Balls of 3.175 mm run along the flank of a slider and return through a bore inside it. At each end of each circuit something must take them off the track and turn them round. Make one piece that fits all four corners.

Datum: the point on the slider's end face midway between track and bore.
- Track line 3.5 mm outboard, bore (3.6 mm) 3.5 mm inboard.
- A separate inner wall for the turn, a half spool of R2 and 6 mm high, needs its ends supported.
- A 0.6 mm spring wire hooks round the piece at R5.65, centred 1.8 mm out from the face.
- Behind the balls, the base's track has a furrow 1.6 mm high that reaches 2.6 mm past the ball line.

Room: 7.5 mm inboard and 3.9 mm outboard; further out, only the base's track is free, a hollow of about R1.7 round the ball line, with its furrow. The base's floor slopes from 8.5 mm below at 2 mm inboard to 5.5 mm below at 4.5 mm outboard. Outwards there are 8 mm within 3 mm of the balls' plane, 5 mm elsewhere.

Balls pass at 490 mm/s, greased. 24,000 a year.

Balls knock and slide along this piece, so it is acetal, injection moulded. It is symmetrical about the balls' plane, and one mould serves all four corners.

The turn is a 3.6 mm channel at R3.5, with 1.2 mm of wall outside it in the dome. A scoop reaches into the base's track, with a tongue 1.1 mm high that starts in the furrow, under the balls. There the wall is thin: about 0.3 mm where the balls strike it and 0.2 mm at the tongue's tip. A ball meets the outer wall where its centre reaches R3.71, at acos(3.5 / 3.71) = about 20 degrees, which deflects it gently.

Any step between track and channel would catch balls, so two 2 mm pegs set the position and two M2 screws only hold. Both pairs sit 5 mm above and below the balls' plane, clear of the channel.

The plate is 3 mm thick, which leaves room for the screw heads, and its outboard corners are cut back to follow the base's slope. A grooved ridge carries the spring wire, and notches hold the ends of the half spool.

The part in FreeCAD (millimetres):

```python
"""Return cap. Its origin is the middle of the turn, on the face that lies against the slider."""

import math

import FreeCAD as App
import Part
from FreeCAD import Vector

FLOOR_Z = 11.5
SLOPE_Z = 14.5
TURN_R, RETURN_D = 3.5, 3.6
RCAP_IN, RCAP_OUT, RCAP_H, RCAP_T, RCAP_DOME_R = 7, 3.7, 15, 3, 3
RCAP_SCREWS, RCAP_HOLE = [(-4, -5), (-4, 5)], 2.4
RCAP_PEGS, RCAP_PEG_D, RCAP_PEG_L, RCAP_PEG_PLAY = [(-0.8, -5), (-0.8, 5)], 2, 2.5, 0.03  # they keep the turn in line with track and passage
SCOOP_R, SCOOP_FROM, TONGUE_X, TONGUE_W = 1.45, 1.5, 1.8, 1.1
WIRE_D, WIRE_X, WIRE_Y, WIRE_WRAP = 0.6, 2.15, 1.8, 120  # the ball retainer hooks round both return caps; in the base, the furrow keeps it on
WIRE_R = TURN_R + WIRE_X
SPOOL_R, SPOOL_H = 2, 6


def rear(y):
    """A plane parallel to the slider's end face that faces away from the slider; its own x points inboard and its own y up."""
    return App.Placement(Vector(0, y, 0), App.Rotation(Vector(-1, 0, 0), Vector(0, 0, 1), Vector(0, 1, 0)))


def half_disc(r):
    """Half of a disc whose round rim, of radius r, follows the balls' turn."""
    low, high = Vector(TURN_R, 0, -r), Vector(TURN_R, 0, r)
    sides = Part.makePolygon([high, Vector(0, 0, r), Vector(0, 0, -r), low])
    rim = Part.Arc(low, Vector(TURN_R + r, 0, 0), high).toShape()
    return Part.Face(Part.Wire(sides.Edges + [rim])).revolve(Vector(0, 0, 0), Vector(0, 0, 1), 180)


def scoop_outline(inset, z):
    """The scoop's round with its tongue, drawn in by inset, at height z."""
    r, w = SCOOP_R - inset, TONGUE_W / 2 - inset
    root = -TURN_R - math.sqrt(r**2 - w**2)
    tip = -TURN_R - TONGUE_X + inset
    tongue = Part.makePolygon([Vector(root, w, z), Vector(tip, w, z), Vector(tip, -w, z), Vector(root, -w, z)])
    bow = Part.Arc(Vector(root, -w, z), Vector(-TURN_R + r, 0, z), Vector(root, w, z)).toShape()
    return Part.Wire(tongue.Edges + [bow])


corner = RCAP_H / 2 - (SLOPE_Z - FLOOR_Z) + 0.5
points = [(RCAP_IN, -RCAP_H / 2), (RCAP_IN, RCAP_H / 2), (1.5, RCAP_H / 2), (-RCAP_OUT, corner), (-RCAP_OUT, -corner), (1.5, -RCAP_H / 2)]
polygon = Part.Face(Part.makePolygon([Vector(x, y, 0) for x, y in points + points[:1]]))

# the corners are rounded by 1 about the corners of the core, and the sides have 1 degree of draft
core = polygon.makeOffset2D(-1)
depth = 2 * RCAP_IN
bottom = core.makeOffset2D(1).Wires[0]
top = core.makeOffset2D(1 - depth * math.tan(math.radians(1))).Wires[0]
top.translate(Vector(0, 0, depth))
outline = Part.makeLoft([bottom, top], True, True).transformed(rear(0).toMatrix())

cap = Part.makeBox(4 * RCAP_IN, RCAP_T, 2 * RCAP_H, Vector(-2 * RCAP_IN, 0, -RCAP_H))
cap = cap.fuse(half_disc(RCAP_DOME_R))
cap = cap.fuse(half_disc(WIRE_X + 0.1).translated(Vector(0, WIRE_Y, 0)))  # the ridge for the ball retainer
cap = cap.removeSplitter().common(outline)

# the scoop fills the base's track; its tongue starts in the furrow, under the balls, which so meet the turn's wall at 20 degrees
scoop = Part.makeLoft([scoop_outline(0, 0), scoop_outline(WIRE_R * math.tan(math.radians(0.6)), WIRE_R)], True, True)
scoop = scoop.transformed(rear(SCOOP_FROM).toMatrix())
scoop = scoop.common(Part.makeCylinder(WIRE_R - WIRE_D / 2 - 0.02, RCAP_H, Vector(0, WIRE_Y, -RCAP_H / 2)))
cap = cap.fuse(scoop).removeSplitter()

groove = Part.Face(Part.Wire(Part.makeCircle(0.75 * WIRE_D, Vector(WIRE_R + WIRE_D / 4, WIRE_Y, 0), Vector(0, 1, 0))))
cap = cap.cut(groove.revolve(Vector(0, WIRE_Y, 0), Vector(0, 0, 1), WIRE_WRAP + 20))
cap = cap.cut(half_disc(RETURN_D / 2))
cap = cap.cut(Part.makeCylinder(SPOOL_R + 0.1, SPOOL_H + 0.2, Vector(0, 0, -SPOOL_H / 2 - 0.1)))

for x, z in RCAP_SCREWS:
    cap = cap.cut(Part.makeCylinder(RCAP_HOLE / 2, RCAP_T, Vector(x, 0, z), Vector(0, 1, 0)))
for x, z in RCAP_PEGS:
    peg = Part.makeCylinder((RCAP_PEG_D - RCAP_PEG_PLAY) / 2, RCAP_PEG_L, Vector(x, 0, z), Vector(0, -1, 0))
    peg = peg.makeChamfer(0.3, [e for e in peg.Edges if e.CenterOfMass.y < -RCAP_PEG_L + 0.01])
    cap = cap.fuse(peg)

result = cap.removeSplitter()
Part.show(result)
```
